This part carries a camera pod of about 0.3 kg beside a robot's wrist. x runs out from the tool axis, z toward the tool, and y = 0 is the middle.

The wrist has a flat at x = 40, from z = 9.9 to 33.1, with two M4 threads at y = ±9.5, z = 17, and an 8 mm hole for wires at z = 20. Above and below the flat the wrist is round, 43 mm in radius, and above it carries a lit ring that must stay visible.

The camera's shelf rests at z = 40, with M3 clearance holes at x = 57.5, y = ±9. A circuit board on 8 mm spacers stands with its near face at x = 68; its M3 holes are at y = ±11, z = 26.5. The pod's wall starts at x = 52 and closes on a soft seal, 30 mm wide inside, with its lower edge at z = 10 and 4 mm corners.

Operators may pull the pod with 50 N at z = 119.5. IP54. 1,000 a year.

Accurate faces on three sides and only 1,000 pieces a year suit milling from 6061-T6, anodised.

It is a block 30 mm wide from x = 40 to 60, with 4 mm lower corners for the seal. Above z = 33 it is cut back to x = 52, which leaves 9 mm beside the round wrist and keeps the lit ring in view.

Two M4 screws go in from x = 60, their heads sunk 6 mm. If the pod is pulled outward, the bracket tips about its lower edge: 50 × 109.5 / 7 / 2 = 390 N on each screw, well under its preload. The M3 threads under the shelf see more, about 50 × 79.5 / 2.5 / 2 = 800 N, and are 7.5 mm deep.

The wires pass through an 8 mm hole. Round it, on the wrist side, a groove 0.75 mm deep takes an O-ring of 1 mm cord.

The part in FreeCAD (millimetres):

```python
"""Camera bracket."""

import FreeCAD as App
import Part
from FreeCAD import Vector

PITCH = {3: 0.5, 4: 0.7, 5: 0.8, 6: 1}
CLEAR = {3: 3.4, 4: 4.5, 5: 5.5, 6: 6.6, 10: 11}
POD_IN = 52
NECK_FLAT, NECK_HALF, NECK_FROM, NECK_TO, UPRIGHT = 40, 15, 10, 33, 60
NECK_HOLE, NECK_SCREWS, NECK_SCREW_SEAT = (20, 8), ((9.5, 17), (-9.5, 17)), 54
NECK_SEAL, NECK_GLAND, NECK_GLAND_DEPTH = 5, 1.5, 0.75  # the O-ring round the wires' hole
SHELF_FROM = 40
SHELF_SCREWS = ((57.5, 9), (57.5, -9))
BUTTON_BOARD_SCREWS = ((11, 26.5), (-11, 26.5))


def level(z):
    return App.Placement(Vector(0, 0, z), App.Rotation())


def ring(inner, outer, base, axis, height):
    return Part.makeCylinder(outer, height, base, axis).cut(Part.makeCylinder(inner, height, base, axis))


def holes(shape, plane, places, d, depth):
    down = plane.Rotation.multVec(Vector(0, 0, -1))
    for u, v in places:
        shape = shape.cut(Part.makeCylinder(d / 2, depth, plane.multVec(Vector(u, v, 0)), down))
    return shape


def tapped(shape, plane, places, m, depth):
    """Blind threads, with the tap drill three pitches deeper."""
    shape = holes(shape, plane, places, m, depth)
    return holes(shape, plane, places, m - PITCH[m], depth + 3 * PITCH[m])


def block(x0, x1, y0, y1, z0, z1):
    return Part.makeBox(x1 - x0, y1 - y0, z1 - z0, Vector(x0, y0, z0))


def across(x):
    """A plane square to the camera's arm, with y and z as its axes."""
    return App.Placement(Vector(x, 0, 0), App.Rotation(Vector(0, 1, 0), Vector(0, 0, 1), Vector(1, 0, 0), "ZXY"))


NECK_SEAT = Vector(NECK_FLAT, 0, NECK_HOLE[0])

piece = block(NECK_FLAT, UPRIGHT, -NECK_HALF, NECK_HALF, NECK_FROM, SHELF_FROM)
piece = piece.cut(block(NECK_FLAT, POD_IN, -NECK_HALF, NECK_HALF, NECK_TO, SHELF_FROM))
bottom_edges = [
    e for e in piece.Edges
    if abs(e.CenterOfMass.z - NECK_FROM) < 1e-4 and abs(abs(e.CenterOfMass.y) - NECK_HALF) < 1e-4
]
piece = piece.makeFillet(4, bottom_edges)
piece = holes(piece, across(UPRIGHT), [(0, NECK_HOLE[0])], NECK_HOLE[1], UPRIGHT)
piece = piece.cut(ring(NECK_SEAL, NECK_SEAL + NECK_GLAND, NECK_SEAT, Vector(1, 0, 0), NECK_GLAND_DEPTH))
piece = holes(piece, across(UPRIGHT), NECK_SCREWS, CLEAR[4], UPRIGHT)
piece = holes(piece, across(UPRIGHT), NECK_SCREWS, 8, UPRIGHT - NECK_SCREW_SEAT)
piece = tapped(piece, across(UPRIGHT), BUTTON_BOARD_SCREWS, 3, 7.5)
piece = tapped(piece, level(SHELF_FROM), SHELF_SCREWS, 3, 7.5)

result = piece.removeSplitter()
Part.show(result)
```
